A laboratory cabinet of about 280 kg stands on a four-post steel stand. At each end of the stand, a low rail ties the front post to the rear post and carries one end of a shelf.

- Posts: 45 mm square steel tube with 4 mm corner radii, and 675 mm between their facing sides. The rail lies on their centre line.
- Shelf: a thin sheet resting on the rail's top. One 4.8 mm tapping screw holds it, on the rail's centre line, 232.5 mm from the rear post's face.
- Load: up to 100 N on the shelf, at worst all on one rail, and half of the shelf's own 40 N: 120 N in all. The rail also stiffens the end frame when the cabinet is pushed.
- Surroundings: indoors, wiped with disinfectant.
- Quantity: 800 a year.

The shelf asks little of this rail. With 120 N at the screw, the bending moment is 120 x 232.5 x 442.5 / 675 = 18.3 N·m, about 5.6 MPa in a 40 x 40 x 2 tube, less its screw hole. The section is chosen for a stiff frame and for the weld: 40 mm on a 45 mm post leaves 2.5 mm each side. That strip is on the post's rounded corner, so the side welds fill a groove that is 0.3 mm open at the rail's face; plain fillets run along the top and bottom.

It is stock S235 square tube, sawn square to 675 mm, so it needs no tooling and welds readily to the posts. Powder coating after welding protects it from disinfectant.

The only other feature is a 3.8 mm hole through the top wall, 232.5 mm from the rear end. The 4.8 mm tapping screw forms its thread in the 2 mm wall, so no nut is needed inside a closed tube.

The model, in build123d:

```python
"""Low rail, drawn along z from its rear end, with its top wall toward +Y."""

from build123d import *

REAR = Vector(0, 1, 0)
UP = Vector(0, 0, 1)
SIDES = (-1, 1)
CUT = Mode.SUBTRACT
POST = 45
TUBE_R = 3
POST_X, FRONT_POST_Y, REAR_POST_Y = 664, -745, -25
RAIL = 40
TUBE_WALL = 2
RAIL_TOP = 408
RAIL_LENGTH = REAR_POST_Y - FRONT_POST_Y - POST
PANEL_Y, SHELF_FRONT = REAR_POST_Y - POST / 2, -300
SKIN = 1.2


def at(x, y, z, way=UP, along=None):
    """A place whose z points the given way."""
    return Location(Plane((x, y, z), x_dir=along, z_dir=way))


SHELF_SCREWS = [at(side * POST_X, SHELF_FRONT + 20, RAIL_TOP + SKIN) for side in SIDES]


def holes(places, d, depth=5, frame=Pos()):
    with Locations([frame * place for place in places]):
        Hole(d / 2, depth)


def tube(w, h, wall, length):
    """Stock rectangular tube along z."""
    with BuildPart() as stock:
        with BuildSketch():
            RectangleRounded(w, h, TUBE_R + 1)
            RectangleRounded(w - 2 * wall, h - 2 * wall, TUBE_R + 1 - wall, mode=CUT)
        extrude(amount=length)
    return stock.part


def rail_holes(height, screws):
    return [at(0, height / 2, PANEL_Y - p.position.Y, REAR * height) for p in screws if p.position.X > 0]


height = RAIL
screws = SHELF_SCREWS
d = 3.8
depth = TUBE_WALL

with BuildPart() as rail:
    add(tube(RAIL, height, TUBE_WALL, RAIL_LENGTH))
    holes(rail_holes(height, screws), d, depth)

result = rail.part
```
